Something has to keep a 4.7 g pouch cell from rattling in a drone's belly, yet give way as the cell ages and swells by up to 0.8 mm. The space for it is 1.4 mm high, between a protective film on the cell and the underside of a circuit board. With the cell's centre as datum, the film measures 13 × 16.5 mm and is centred 2.2 mm toward the end away from the leads; solder tails of a socket occupy the board from -5.9 mm outward on the lead side. Assembly is done upside down, with the cell laid on last. Yearly need: 100,000.

Foam 2 mm thick goes into the 1.4 mm space, a squeeze of 30%, which presses the cell onto the belly's floor from the first day. When the pouch has grown by 0.8 mm, 0.6 mm of height remains for the foam. A solid rubber pad would leave the swelling nowhere to go.

The outline is 13 × 15 mm, centred with the film. That spreads the pressure over most of the pouch, stays 0.75 mm inside the film's short sides, ends flush with its long ones and keeps 1.6 mm clear of the solder tails.

Both faces are adhesive. The cushion sticks to the upturned board first, and then holds the cell where it is laid. A rectangle with 0.5 mm corners is cut from sheet on a steel-rule die.

CAD program (OpenSCAD, mm):

```openscad
// Cell cushion. Adhesive on both faces, it covers the pouch; squeezed by 30%, it presses the cell onto the belly's floor.
//
// The origin is the middle of the face toward the cell, 2.2 mm from the cell's centre; +x points away from the leads, +z to the board.

$fn = 96;

PAD_CORNER = 0.5;
CUSHION_L = 13;
CUSHION_W = 15;
FOAM_T = 2;

module cushion() {
    linear_extrude(FOAM_T)
        offset(r = PAD_CORNER)
            square([CUSHION_L - 2 * PAD_CORNER, CUSHION_W - 2 * PAD_CORNER], center = true);
}

cushion();
```
